When a child forces a toy robot's arm, this last gear of the drive must slip at about 0.2 N m and then catch again; four per robot make 400,000 a year. It runs on a 5 mm stem under a flange, from whose face eight teeth with flanks sloping 30 degrees stand down 0.7 mm, at radii from 2.9 to 4.9 mm, and a spring of 7.6 mm diameter, giving 15 N at a length of 4.2 mm, pushes it up from a retaining clip, 9 mm across, whose top lies 5.7 mm below that face. It is driven at 3:1 by a pinion of 8 teeth, module 0.6, shifted by +0.3, at a distance of 9.6 mm, which spans from 0.7 to 7.6 mm below the face.

The ratio and the pinion call for 24 teeth of module 0.6, shifted by -0.3 to keep the centre distance. At 0.2 N m the teeth carry 0.2/0.0072 = 28 N. Over a width of 4.9 mm that is about 35 MPa at the roots, which nylon takes. PA6 also stands the knocks as the clutch slips.

Eight teeth on the upper face match those of the flange and engage by 0.55 mm. When the arm is forced, their slopes push the gear down against the spring until they pass.

The spring sits inside the gear, in a 7.85 mm pocket 4.1 mm deep, so the clutch adds no height. Its first 3.3 mm are widened to 9.5 mm, because the gear comes down over the 9 mm clip as it slips. The bore is 5.08 mm. Pocket, bore and both sets of teeth leave an injection mould along the axis.

The model, in FreeCAD:

```python
"""Small clutch gear. z runs up, and the flange's face lies at z = 11.5."""

import math
import FreeCAD as App
import Part
from FreeCAD import Vector

RIB_DRAFT = 0.6
PLAY = 0.15
MODULE, GEAR = 0.6, 24  # the stage that drives the clutch
FLANK = 30  # the slope of its dogs
SHIFT = 0.3
BACKLASH = 0.09
OUTPUT_Z = (5.9, 10, 10.8)
STEM_D = 5
FLANGE_Z = (11.5, 12.6)
SPRING_D = 7.6
DOGS, DOG_R = 8, (2.9, 4.9)  # greased, and with the gear's drag along its teeth, the clutch slips at 0.2 N m: about 35 MPa at the roots of the gear's outer teeth


def sin(angle):
    return math.sin(math.radians(angle))


def cos(angle):
    return math.cos(math.radians(angle))


def tan(angle):
    return math.tan(math.radians(angle))


def polar(r, angle):
    return Vector(r * cos(angle), r * sin(angle), 0)


def post(d, z0, z1, draft=RIB_DRAFT):
    """A round of diameter d at z0 that narrows toward z1 (widens, if the draft is negative)."""
    return Part.makeCone(d / 2, d / 2 - (z1 - z0) * tan(draft), z1 - z0, Vector(0, 0, z0))


def teeth(count, module, shift, thinned):
    """The outline of a 20 degree involute gear with round roots, and a tooth on +x."""
    r = module * count / 2
    base, foot, tip = r * cos(20), r - module * (1 - shift), r + module * (1 + min(shift, 0.15))

    def flank(radius):
        pressure = math.acos(min(base / radius, 1))
        on_pitch = (module * (math.pi / 2 + 2 * shift * tan(20)) - thinned) / (2 * r)
        return math.degrees(on_pitch + tan(20) - math.radians(20) - math.tan(pressure) + pressure)

    edges, radii = [], (foot, (foot + tip) / 2, tip)
    for k in range(count):
        up, down, after = [[polar(v, 360 * (k + step) / count + way * flank(v)) for v in radii] for step, way in ((0, -1), (0, 1), (1, -1))]
        edges += [
            Part.Arc(*up).toShape(),
            Part.LineSegment(up[2], down[2]).toShape(),
            Part.Arc(*down[::-1]).toShape(),
            Part.Arc(down[0], polar(foot - module / 4, 360 * (k + 0.5) / count), after[0]).toShape(),
        ]
    return Part.Face(Part.Wire(edges))


def toothed(count, module, z0, z1, shift=0.0, thinned=BACKLASH / 2):
    return teeth(count, module, shift, thinned).translated(Vector(0, 0, z0)).extrude(Vector(0, 0, z1 - z0))


def dogs(z0, z1, phase):
    """Clutch teeth with sloping flanks, standing on the face at z0."""
    spread = (FLANGE_Z[0] - OUTPUT_Z[2]) / 2 * tan(FLANK)
    side = 90 / DOGS

    def outline(z, inset):
        inner, outer = DOG_R[0] + inset, DOG_R[1] - inset
        a, b = (r * tan(side) + spread - inset / cos(side) for r in (inner, outer))
        return Part.makePolygon([Vector(inner, -a, z), Vector(outer, -b, z), Vector(outer, b, z), Vector(inner, a, z), Vector(inner, -a, z)])

    dog = Part.makeLoft([outline(z0, 0.02), outline(z1, 0.02 + (z1 - z0) * tan(FLANK))], True, True)
    return [dog.rotated(Vector(0, 0, 0), Vector(0, 0, 1), phase + 360 * k / DOGS) for k in range(DOGS)]


def clutch_gear():
    """Runs on the output's stem; the spring inside it holds its dogs in those of the output."""
    z0, web, z1 = OUTPUT_Z
    root = MODULE * (GEAR - 2.5 - 2 * SHIFT)
    part = toothed(GEAR, MODULE, z0, z1, -SHIFT).multiFuse(dogs(z1, FLANGE_Z[0] - PLAY, 180 / DOGS))
    part = part.cut(post(root - 3, z0, web - 0.8))
    part = part.cut(post(SPRING_D + 0.25, z0, web))
    return part.cut(Part.makeCylinder((STEM_D + 0.08) / 2, z1 - z0, Vector(0, 0, z0)))


result = clutch_gear()
Part.show(result)
```
